Each leg of an ironing board ends in a painted steel tube, 19 mm outside with a 0.7 mm wall, cut square. Design the foot that closes it.

The datum is the tube's end. The last 208 mm of tube are straight. Its axis meets the floor at 48° when the board is at full height and at 31° at the lowest setting, and between the two the foot slides about 180 mm over the floor. Floors are tile, wood or carpet; they must not be scratched, and the board must not creep while someone irons.

One foot carries up to 120 N: half of 200 N and half of the board's weight, when one pair of legs takes it all. The foot goes on after painting and must stay on when the board is dragged. Four per board, 600,000 a year.

The tube never stands square on the floor, so the edge of the foot matters more than its end. The cap is injection moulded in TPE, which grips the floor and doesn't scratch it.

Its end is a shallow dome of 21 mm radius that runs into a corner of 4 mm radius, 25 mm across at the widest. Between 48° and 31° the cap always rolls on that corner. There, about 2.4 mm of TPE lies between the tube's edge and the floor. The floor of the bore is 5 mm thick at the middle.

The bore is 18.6 mm on a 19 mm tube and 23 mm deep. A low ring inside, 5 mm from the mouth, narrows it by another 0.4 mm for grip. The mouth is chamfered to 19.6 mm so that the tube finds its way in. Outside, the cap narrows to 22 mm at the mouth. The mould parts at the widest line.

The model, in FreeCAD:

```python
"""Foot cap. Its origin is the floor of the bore, where the tube ends."""

from math import acos, cos, pi, sin, sqrt
import FreeCAD as App
import Part
from FreeCAD import Vector

CHAMFER = 0.5
CAP_MOUTH, CAP_D, CAP_DEPTH, CAP_TIP, CAP_CORNER, CAP_DOME = 22, 25, 23, 5, 4, 21
CAP_BORE = 18.6  # grips the 19 mm tube
RING_H, RING_R, RING_AT = 0.2, 1, 5  # a low ring in the bore
CAP_ARM = CAP_D / 2 - CAP_CORNER
CAP_WAIST = CAP_TIP - CAP_DOME + sqrt((CAP_DOME - CAP_CORNER) ** 2 - CAP_ARM ** 2)


def on_arc(center, radius, angle):
    return center + Vector(radius * cos(angle), 0, radius * sin(angle))


blend = acos(CAP_ARM / (CAP_DOME - CAP_CORNER))
corner = Vector(CAP_ARM, 0, CAP_WAIST)
dome = Vector(0, 0, CAP_TIP - CAP_DOME)

tip = Vector(0, 0, CAP_TIP)
waist = Vector(CAP_D / 2, 0, CAP_WAIST)
shoulder = on_arc(corner, CAP_CORNER, blend)

lines = Part.makePolygon([
    tip,
    Vector(0, 0, 0),
    Vector(CAP_BORE / 2, 0, 0),
    Vector(CAP_BORE / 2, 0, 2 * CHAMFER - CAP_DEPTH),
    Vector(CAP_BORE / 2 + CHAMFER, 0, -CAP_DEPTH),
    Vector(CAP_MOUTH / 2, 0, -CAP_DEPTH),
    waist,
])
arcs = [
    Part.Arc(waist, on_arc(corner, CAP_CORNER, blend / 2), shoulder).toShape(),
    Part.Arc(shoulder, on_arc(dome, CAP_DOME, (blend + pi / 2) / 2), tip).toShape(),
]
profile = Part.Face(Part.Wire(lines.Edges + arcs))
cap = profile.revolve(Vector(0, 0, 0), Vector(0, 0, 1), 360)

ring = Part.makeTorus(
    CAP_BORE / 2 + RING_R - RING_H, RING_R, Vector(0, 0, RING_AT - CAP_DEPTH)
)

result = cap.fuse(ring).removeSplitter()
Part.show(result)
```
